Under each nest of a press bench a lift raises a bed by 40 mm, through the table. Two of these parts carry each bed, eight on a bench, so sixteen a year.

Heights are measured down from the table's surface. With the lift lowered, the bed's underside is at 1.5 mm and the top of the lift's yoke at 85 mm. The part fills that distance. M5 screws reach it on its axis from both ends, entering 13 mm from the yoke and 13.4 mm from the bed.

It passes through a 16 mm hole in the table and must not touch it, as the cylinder alone guides the bed. The lift pushes with 241 N and pulls with 181 N. The two parts stand 97 mm to either side of the lift's axis, and a strip's ends lie 150 mm from it. Should a strip jam at one end, the nearer part may therefore be pressed with up to 307 N, and the other pulled with 66 N.

Nothing slides on this part, so it needs neither a hard surface nor a ground one. Drawn 6061-T6 bar of 12 mm keeps its skin. Only the ends are worked: faced to 83.5 mm, chamfered 0.5 mm and tapped M5, 15 mm deep, which is a little more than the screws enter.

The two parts under a bed must match in length, or the bed tilts. Facing settles that, and also keeps the ends square.

The diameter lies between two limits. Around the M5 thread, 12 mm leaves a 3.5 mm wall. In the 16 mm hole it leaves 2 mm all round, so a small error of alignment does not make it rub.

Strength does not decide. A jam's 307 N on one ram, over about 93 mm² beside the thread, is 3.3 MPa. The jam also lies 53 mm beyond the ram, where 241 N can bend it with at most 12.8 N·m, or 78 MPa beside the thread. Together that is about a third of the 240 MPa at which 6061-T6 yields.

The model, in CadQuery:

```python
"""Ram, upright: its lower end, on the yoke, is z = 0, 85 mm below the table's surface.

Levels are heights above the floor, but BED_Z is from the table's surface.
"""

import cadquery as cq

PITCH = {3: 0.5, 4: 0.7, 5: 0.8, 6: 1, 8: 1.25, 10: 1.5, 12: 1.5, 16: 1.5, 22: 1.5}
TAP_DRILL = {3: 2.5, 4: 3.3, 5: 4.2, 6: 5, 8: 6.8, 10: 8.5, 12: 10.5}
TOP = 900  # the working surface
PROFILE = 40
HALF = PROFILE / 2
LOWER_RAIL_Z = 644
LOWER_TOP = LOWER_RAIL_Z + HALF
LIFT_LENGTH, LIFT_GAP, LIFT_PLATE = 100, 8, (44, 110, 12)
RECESS_DEEP = 1.5
BED_Z = -RECESS_DEEP  # the lowered bed lies on the floor of its recess, which takes the press force
FOOT_T = 15
YOKE_T = 12
LIFT_REST = 4  # the bed seats while the piston is still so far off its cushion
YOKE_Z = LOWER_TOP + FOOT_T + LIFT_LENGTH + LIFT_GAP + LIFT_REST + LIFT_PLATE[2]
RAM_L, RAM_D, RAM_TAP, RAM_BEVEL = TOP + BED_Z - YOKE_Z - YOKE_T, 12, 15, 0.5


def tapped(body, face, m, depth):
    body = body.faces(face).workplane(origin=(0, 0, 0)).hole(m, depth)
    return body.faces(face).workplane(origin=(0, 0, 0)).hole(TAP_DRILL[m], depth + 3 * PITCH[m])


def make_ram():
    ram = cq.Workplane("XY").circle(RAM_D / 2).extrude(RAM_L)
    ram = ram.faces("<Z or >Z").edges().chamfer(RAM_BEVEL)
    ram = tapped(ram, "<Z", 5, RAM_TAP)
    return tapped(ram, ">Z", 5, RAM_TAP)


result = make_ram()
```
